Both ends of a pool robot's brush use the same end piece. On the right it is driven by an axle; on the left it turns on a fixed pin.

Datum: end face of the brush, inward positive.
- Brush tube: PP, twelve-sided bore 46 mm across flats, starting at 0.6 mm.
- A rubber sleeve round the tube, 54 mm across, must be kept from creeping off.
- Pins: 20.2 mm diameter at −2.5 mm, tapering 0.6° a side to their tips at 37.5 mm.
- The driving axle also has two opposite keys, 2.9 mm wide and 25.1 mm across both at −2.5 mm, with the same taper.
- Wheel housing: at −3.5 mm on the axis; its face leans 0.6°, and is at −3.2 mm 30 mm above the axis.
- Load: 0.5 N m of torque, 2 N m of bending from the driving axle.
- Speed 38 rpm, no grease, under water. The tube must flood and drain.
- 60,000 a year.

One moulding serves both ends if its bore is round for the fixed pin and has two keyways for the driven one. Acetal suits it: it slides on the pin in plain water and is stiff enough to be pressed into the tube.

A 60 mm flange, 2.5 mm thick, retains the sleeve and clears the housing by 1 mm at the axis' height and by 0.7 mm at the flange's top, where the housing leans toward it. Behind it a twelve-sided skirt, 14 mm long, presses into the tube with 0.08 mm of interference over its first 3 mm; the flats carry the torque.

The hub runs 38.5 mm inward, so the bending acts as a couple along a long bore, about 2 N m / 30 mm = 67 N at each end. The bore follows the pins' taper, with 0.12 to 0.15 mm of play a side. Round the keyways the hub is thickened, which keeps just over 2 mm of wall.

Four 5 mm holes in the flange let the tube flood and drain.

The model, in build123d:

```python
"""Brush plug. Keyed in an end of the core, the brush's tube, which floods through the plug's four holes.
z runs outward from the brush's middle: the brief's datum is at z = 109.5, and inward is -z."""

import math
from build123d import *

WALL = 2.5
CORNER_R, ROOT_R = WALL / 2, 0.6  # inside corners between walls, and at the roots of ribs
BRUSH_L = 219
CORE_AF = 50
CORE_WALL = 2
FINS = 12
AXLE_SEAT_END = 133
AXLE_PIN = 20
AXLE_TIP = 72
DIAGONALS = (45, 135, 225, 315)


def slope(degrees):
    return math.tan(math.radians(degrees))


def polar(r, degrees, centre=(0, 0)):
    return (centre[0] + r * math.cos(math.radians(degrees)), centre[1] + r * math.sin(math.radians(degrees)))


def peg(start, end, d, draft=1.0):
    """A round boss or pin, d across at its start, narrowing toward its end by the draft."""
    way = Vector(end) - Vector(start)
    plane = Plane(start, z_dir=way)
    return Solid.make_cone(d / 2, d / 2 - way.length * slope(draft), way.length, plane) if draft else Solid.make_cylinder(d / 2, way.length, plane)


def grown(points, by):
    """A polygon with every side moved outward."""
    turn = math.copysign(1, sum(a[0] * b[1] - b[0] * a[1] for a, b in zip(points, points[1:] + points[:1])))
    moved = []
    for before, here, after in zip(points[-1:] + points[:-1], points, points[1:] + points[:1]):
        n1, n2 = (Vector(b[1] - a[1], a[0] - b[0]).normalized() * turn for a, b in ((before, here), (here, after)))
        shift = (n1 + n2) * (by / (1 + n1.dot(n2)))
        moved.append((here[0] + shift.X, here[1] + shift.Y, *here[2:]))
    return moved


def point(axis, at, u, v):
    """Across x the two sizes are (y, z), across y (x, z), across z (x, y)."""
    return Vector({"x": (at, u, v), "y": (u, at, v), "z": (u, v, at)}[axis])


def contour(axis, at, points):
    """A polygon across an axis; a corner with a third number is rounded by that radius."""
    spots, bends = [point(axis, at, *p[:2]) for p in points], []
    for before, here, after, corner in zip(spots[-1:] + spots[:-1], spots, spots[1:] + spots[:1], points):
        a, b = (before - here).normalized(), (after - here).normalized()
        half = math.radians(a.get_angle(b)) / 2
        bends.append([p for r in corner[2:] for p in (here + a * (r / math.tan(half)), here + (a + b).normalized() * (r / math.sin(half) - r), here + b * (r / math.tan(half)))] or [here])
    return Wire([e for a, b in zip(bends, bends[1:] + bends[:1]) for e in ([Edge.make_three_point_arc(*a)] if a[1:] else []) + [Edge.make_line(a[-1], b[0])]])


def prism(axis, span, points, draft=0.0):
    """A polygon drawn along an axis; with draft it narrows from the first end of the span to the second."""
    points = list(points)
    first = contour(axis, span[0], points)
    if not draft:
        return Solid.extrude(Face(first), point(axis, span[1] - span[0], 0, 0))
    last = contour(axis, span[1], grown(points, -abs(span[1] - span[0]) * slope(draft)))
    return Solid.make_loft([first, last], ruled=True)


def rounded(axis, at, u, v, r):
    """A rectangle with round corners."""
    (u0, u1), (v0, v1) = sorted(u), sorted(v)
    centres = [(u1 - r, v1 - r), (u0 + r, v1 - r), (u0 + r, v0 + r), (u1 - r, v0 + r)]
    arcs = [[point(axis, at, *polar(r, 90 * k + a, c)) for a in (0, 45, 90)] for k, c in enumerate(centres)]
    return Wire([e for a, b in zip(arcs, arcs[1:] + arcs[:1]) for e in (Edge.make_three_point_arc(*a), Edge.make_line(a[2], b[0]))])


def block(x, y, z, draft=0.0, axis="z", r=0.0):
    """A box between these limits; with draft it narrows from the first limit on the axis to the second; r rounds the edges along the axis."""
    span, u, v = {"x": (x, y, z), "y": (y, x, z), "z": (z, x, y)}[axis]
    (u0, u1), (v0, v1) = sorted(u), sorted(v)
    if not r:
        return prism(axis, span, [(u0, v0), (u1, v0), (u1, v1), (u0, v1)], draft)
    if not draft:
        return Solid.extrude(Face(rounded(axis, span[0], u, v, r)), point(axis, span[1] - span[0], 0, 0))
    d = abs(span[1] - span[0]) * slope(draft)
    return Solid.make_loft([rounded(axis, span[0], u, v, r), rounded(axis, span[1], (u0 + d, u1 - d), (v0 + d, v1 - d), max(r - d, 0.3))], ruled=True)


def about(middle, half):
    return (middle - half, middle + half)


def inside_corners(part, *within, sharper=55):
    """The edges at which two faces meet in a notch, but for those across a rib's end: all of them, or those whose middles lie within these bodies."""
    sides = {}
    for face in part.faces():
        for edge in face.edges():
            sides.setdefault(edge, []).append(face)
    turns = {edge: faces[0].normal_at(edge @ 0.5).get_signed_angle(faces[1].normal_at(edge @ 0.5), edge % 0.5) for edge, faces in sides.items() if len(faces) == 2}
    ridges = {vertex for edge, turn in turns.items() if turn > sharper for vertex in edge.vertices()}
    across_rib = lambda edge: edge.length < WALL + 0.5 and ridges.issuperset(edge.vertices())
    return [edge for edge, turn in turns.items() if turn < -sharper and not across_rib(edge) and (not within or any(body.is_inside(edge @ 0.5) for body in within))]


def spun(shape, degrees):
    return shape.rotate(Axis.Z, degrees)


def twelve(across_flats):
    """The brush core's twelve-sided section."""
    return [polar(across_flats / 2 / math.cos(math.pi / FINS), k * 360 / FINS + 180 / FINS) for k in range(FINS)]


def axle_keys(play, tip):
    return block(about(0, AXLE_PIN / 2 + 2.8 + play), about(0, 1.7 + play), (AXLE_SEAT_END + 4, tip), 0.6)


end, bore, across = BRUSH_L / 2, AXLE_PIN / 2 + 0.2, CORE_AF - 2 * CORE_WALL + 0.08
with BuildPart() as end_plug:
    add(peg((0, 0, end), (0, 0, end + WALL), 60, 0))
    skirt = [prism("z", (end, end - 3), twelve(across)), prism("z", (end - 3, end - 12), twelve(across), 0.6), prism("z", (end - 12, end - 14), twelve(across - 0.2), 15)]
    add([spun(s, 180 / FINS) for s in skirt])
    fillet(inside_corners(end_plug.part, peg((0, 0, end - 1), (0, 0, end + 1), 60, 0)), ROOT_R)
    add(spun(prism("z", (end - 14, end), twelve(across - 4.4), 1), 180 / FINS), mode=Mode.SUBTRACT)
    add(peg((0, 0, end), (0, 0, AXLE_TIP - 1), AXLE_PIN + 5.6))
    add(block(about(0, AXLE_PIN / 2 + 5), (-3.9, 3.9), (end, AXLE_TIP - 1), 1))
    fillet(inside_corners(end_plug.part, peg((0, 0, AXLE_TIP - 1), (0, 0, end + 1), across - 2, 0)), CORNER_R)
    add([peg((*polar(16.8, a), end), (*polar(16.8, a), end + WALL), 5, 0) for a in DIAGONALS], mode=Mode.SUBTRACT)
    add([peg((0, 0, end + WALL), (0, 0, AXLE_TIP - 1), 2 * bore + 0.1, 0.6), axle_keys(0.15, AXLE_TIP - 1)], mode=Mode.SUBTRACT)

result = end_plug.part
```
